A distance encoder on a rope inspection robot is turned by a small wheel that rolls along the rope at up to 1 m/s, pressed on with about 11 N. The wheel carries a bonded rubber ring 8 mm wide, 32 mm inside and 40 mm outside, and fits the encoder's 4 mm shaft, which has a flat 0.5 mm deep. Measured from the face of the arm that the shaft comes through, the rubber must be centred at 5.1 mm, the flat starts at 6.2 mm and the shaft ends at 15.2 mm. It has to run true and must not slip on the shaft. Rain and grease reach it; the yearly need is 60.

Run-out would show up as a false ripple in distance, so bore and rim are turned and reamed together from 6061 bar. The rim is 32 mm across and 8 mm wide, the seat for the rubber, with a small chamfer on one edge to start the ring. Centred at 5.1 mm, the rim leaves 1.1 mm to the arm.

There is no room for a hub on the arm's side, so it goes on the other: 12 mm across and 6 mm long, ending just inside the shaft's tip. An M3 set screw halfway along it sits 12.1 mm from the arm, well onto the flat, and stays within reach of a key. The hub wall is 4 mm, enough thread for a screw that only has to overcome the encoder's own drag.

The part in CadQuery (millimetres):

```python
"""Meter wheel. The origin is the middle of the rim, 5.1 mm from the arm's face; z points toward the arm, so the hub lies below."""

import cadquery as cq

METER_RIM_D = 32
METER_W = 8
METER_HUB_D = 12
METER_HUB_H = 6
COUNTER_SHAFT_D = 4
LEAD_IN = 0.3

end = METER_W / 2
wheel = (
    cq.Workplane("XY", origin=(0, 0, -end))
    .circle(METER_RIM_D / 2)
    .extrude(METER_W)
    .faces(">Z")
    .edges()
    .chamfer(LEAD_IN)
    .faces("<Z")
    .workplane()
    .circle(METER_HUB_D / 2)
    .extrude(METER_HUB_H)
    .faces("<Z")
    .workplane()
    .hole(COUNTER_SHAFT_D)
)
wheel = wheel.cut(
    cq.Workplane("YZ", origin=(0, 0, -end - METER_HUB_H / 2))
    .circle(1.5)
    .extrude(METER_HUB_D)
)

result = wheel
```
